Guests take their coffee from a kiosk through an opening 220 mm square. This pane closes it, and a lift slides it straight down to open. Datum: the middle of the opening's lower edge, pane shut, seen from outside.

- Guides on both sides have grooves 7 mm wide; the groove floors are 246 apart and the guides' inner faces 225.
- The lift's bracket lies behind the pane and has M4 threads at (-91, -40) and (-21, -40).
- A bolt of 8 mm diameter locks the pane at (65, -28), in a welded bay that may be 1 mm out.
- A soft strip 12 mm high will be stuck along the top edge, which must cover the opening's top at 220.
- Guests' hands knock against it. The lift pushes with 70 N at most.
- 60 a year.

It has to slide in grooves and survive knocks from hands, so I take 6 mm acrylic, laser-cut. The laser leaves smooth, bright edges, which run well in the guides.

Six millimetres leave 0.5 mm on each face in the 7 mm grooves. At 244 mm wide the pane has 1 mm at each side and still sits 9.5 mm deep in the guides, so a push from outside can't spring it out. The height is 271 mm: 2 mm above the opening, and 49 mm below it, where bracket and bolt stay out of sight.

The two 4.5 mm screw holes lie 9 mm from the lower edge, twice their diameter, since acrylic cracks from holes near an edge. The bolt's hole is 11 mm, which gives the 8 mm bolt 1.5 mm all round for the bay's error. The corners are rounded by 3 mm.

The part in CadQuery (millimetres):

```python
"""Hatch pane, drawn flat as seen from outside. y = 0 is the pane's lower edge, 49 mm below the opening's; z = 0 is its back."""

import cadquery as cq

PLATE = 3.04
CLEAR = {2: 2.4, 2.5: 2.9, 3: 3.4, 4: 4.5, 5: 5.5, 6: 6.6, 10: 10.5, 12: 13}
FRONT = -321
COUNTER = 950
HATCH = 220
HATCH_TOP = COUNTER - 92
BAY_FLOOR = HATCH_TOP - HATCH
BAY_FRONT = FRONT + 32

BAY_DECK = BAY_FLOOR - 10
BAY_UNDER = BAY_DECK - PLATE
PANE = (244, 271, 6)
PANE_Z = BAY_UNDER - 36
HATCH_LIFT, PANE_SCREWS, PANE_SCREW_Z = (-56, -139), (-35, 35), PANE_Z + 9
LATCH = (60, 60, 30)
LATCH_AT = cq.Vector(52, BAY_FRONT + 28, BAY_UNDER)
BOLT = 8
BOLT_AT = cq.Vector(13, -LATCH[1] / 2, -LATCH[2] / 2)

bolt = LATCH_AT + BOLT_AT
pane = (
    cq.Workplane("XY")
    .box(*PANE, centered=(True, False, False))
    .edges("|Z")
    .fillet(3)
    .faces(">Z")
    .workplane(origin=(0, 0, PANE[2]))
    .pushPoints([(HATCH_LIFT[0] + x, PANE_SCREW_Z - PANE_Z) for x in PANE_SCREWS])
    .hole(CLEAR[4])
    .faces(">Z")
    .workplane(origin=(0, 0, PANE[2]))
    .pushPoints([(bolt.x, bolt.z - PANE_Z)])
    .hole(BOLT + 3)
)

result = pane
```
